- Covers and secures the joint between a wheelchair leg tube and the electric actuator that moves the footplate.
- Datum: the tube's lower end, on the common axis.
- Above the datum: steel tube, 22 mm outside and 18 mm inside, with the actuator's round end, 17.6 mm, in it. Below it: the actuator's body, 18 mm square.
- The actuator has M3 threads at front and rear 11 mm above the datum, reached through holes in the tube, and one at the front 11 mm below. The screws are M3 × 8.
- A 3 mm lead leaves the actuator's rear face 5 mm below the datum. It is already attached when the actuator is pushed up from below.
- Loads: the upper two screws carry the foot's weight from actuator to tube. This part sees knocks and screw clamping.
- Indoor use; 2 a year.

Since the foot's weight goes from metal to metal, this part can be plastic, and for two pieces a year a PETG print needs no tooling. I print it solid with six perimeters, because the screw heads press on thin walls.

Outside it is a 28 mm square block, 44 mm long, reaching 22 mm to each side of the joint. Inside, the upper half is a 22.3 mm round bore and the lower half an 18.3 mm square one. The step between them sits at the tube's end, and the square keeps block and actuator in line.

The thinnest wall, beside the tube, is 2.85 mm. That is thin enough for an 8 mm screw to pass through block and tube and still grip the actuator. The three holes are 3.4 mm.

The attached lead would block assembly, so a 5 mm slot runs from its exit down the rear face and out at the bottom. The lead slides up it as the actuator goes in.

CAD program (FreeCAD, mm):

```python
"""Leg block. Covers the joint of hanger (the leg tube) and foot actuator; z runs up the leg and x forward, and the tube's lower end lies at z = -170."""

import FreeCAD as App
import Part
from FreeCAD import Vector

CLEAR = {3: 3.4, 4: 4.5, 5: 5.5, 6: 6.6, 8: 9}  # clearance holes for metric screws
HANGER_D = 22
HANGER_L = 170
LEG_BLOCK, LEG_BLOCK_AT = 28, (148, 192)
LEG_LEAD_AT, LEG_LEAD_SLOT = HANGER_L + 5, 5  # the actuator's lead slides up a slot in the block's rear face
LEG_SCREWS = [(1, 159), (-1, 159), (1, 181)]  # front or back, and how far down; the upper two pin hanger and actuator together
FOOT_BODY = 18


def slab(x, y, z):
    """A box between the given limits."""
    return Part.makeBox(x[1] - x[0], y[1] - y[0], z[1] - z[0], Vector(x[0], y[0], z[0]))


top, bottom = LEG_BLOCK_AT
block = slab((-LEG_BLOCK / 2, LEG_BLOCK / 2), (-LEG_BLOCK / 2, LEG_BLOCK / 2), (-bottom, -top))
block = block.makeChamfer(1, [e for e in block.Edges if e.BoundBox.ZLength > (bottom - top) / 2])
block = block.cut(Part.makeCylinder((HANGER_D + 0.3) / 2, HANGER_L - top, Vector(0, 0, -HANGER_L)))
half = FOOT_BODY / 2 + 0.15
block = block.cut(slab((-half, half), (-half, half), (-bottom, -HANGER_L)))
for s, at in LEG_SCREWS:
    block = block.cut(Part.makeCylinder(CLEAR[3] / 2, LEG_BLOCK / 2, Vector(s * LEG_BLOCK / 2, 0, -at), Vector(-s, 0, 0)))
block = block.cut(Part.makeCylinder(LEG_LEAD_SLOT / 2, LEG_BLOCK / 2, Vector(-LEG_BLOCK / 2, 0, -LEG_LEAD_AT), Vector(1, 0, 0)))  # the actuator's lead
block = block.cut(slab((-LEG_BLOCK / 2, 0), (-LEG_LEAD_SLOT / 2, LEG_LEAD_SLOT / 2), (-bottom, -LEG_LEAD_AT)))

result = block.removeSplitter()
Part.show(result)
```
